- Job: keep feet and debris off a forklift's left load wheel, and tie the plate that supports the axle's outer end to the leg.
- Datum: the wheel's axis, 125 above the floor; x outward from the truck's centre plane.
- Wheel: 250 diameter, x 467.5 to 547.5.
- Inboard is a steel rail. Its web spans x 445 to 465; its top is 81 above the axis and its front end 67 ahead of it.
- Outboard is the steel axle plate, inner face at x = 550. Its rim will be cut to suit this part.
- From x = 465 outward, the leg's end face stands 133 behind the axis.
- The axle plate takes up to 7.9 kN upward, shared with a second support at its rear.
- Stay within 160 above the axis, where pallets pass, and 60 clear of the floor.
- 200 a year, painted truck, indoors.

One rolled strip can be both guard and tie. It is laser-cut from 6 mm S355 and rolled to an inner radius of 133, which leaves 8 mm round the tyre. Its top is 139 above the axis.

The arc starts 22° above the horizontal at the rear, where its outside is 129 behind the axis and clears the leg's end by 4 mm. It runs over the wheel to the front and ends in a straight 65 mm lip, 60 above the floor, which is as low as is allowed. That keeps feet off: the toe of a work shoe, some 65 high, meets the lip. Under a 40 mm lip, 85 above the floor, it would pass to the tyre.

The strip spans x 446 to 550, so its outer edge meets the axle plate for welding. At the rear its inner 19 mm are notched away up to 45°. There the strip is 94 above the axis and clears the rail's top at 81. Below that, the notched edge butts on the rail's back and is welded to it.

The model, in CadQuery:

```python
"""Left wheel guard. Drawn about the axle, with x forward and y up; the brief's x outward is -z here. Notched where it is welded to the back of the rail."""

import math
import cadquery as cq

LEFT = -1
RAIL_X = 465
WHEEL_W = 80
CHEEK_X = RAIL_X + WHEEL_W + 5
GUARD_R, GUARD_T, GUARD_X, GUARD_START, GUARD_NOTCH, GUARD_LIP = 133, 6, 446, 22, 45, 65


def sin(a):
    return math.sin(math.radians(a))


def cos(a):
    return math.cos(math.radians(a))


GUARD_OUTER = GUARD_R + GUARD_T
side = LEFT

notch = (
    cq.Workplane("XY")
    .workplane(offset=side * GUARD_X)
    .polyline([(0, 0), (-2 * GUARD_R * cos(GUARD_NOTCH), 2 * GUARD_R * sin(GUARD_NOTCH)), (-2 * GUARD_R, 0)])
    .close()
    .extrude(side * (RAIL_X - GUARD_X))
)

guard = (
    cq.Workplane("XY")
    .workplane(offset=side * GUARD_X)
    .moveTo(-GUARD_OUTER * cos(GUARD_START), GUARD_OUTER * sin(GUARD_START))
    .threePointArc((0, GUARD_OUTER), (GUARD_OUTER, 0))
    .lineTo(GUARD_OUTER, -GUARD_LIP)
    .lineTo(GUARD_R, -GUARD_LIP)
    .lineTo(GUARD_R, 0)
    .threePointArc((0, GUARD_R), (-GUARD_R * cos(GUARD_START), GUARD_R * sin(GUARD_START)))
    .close()
    .extrude(side * (CHEEK_X - GUARD_X))
    .cut(notch)
)

result = guard
```
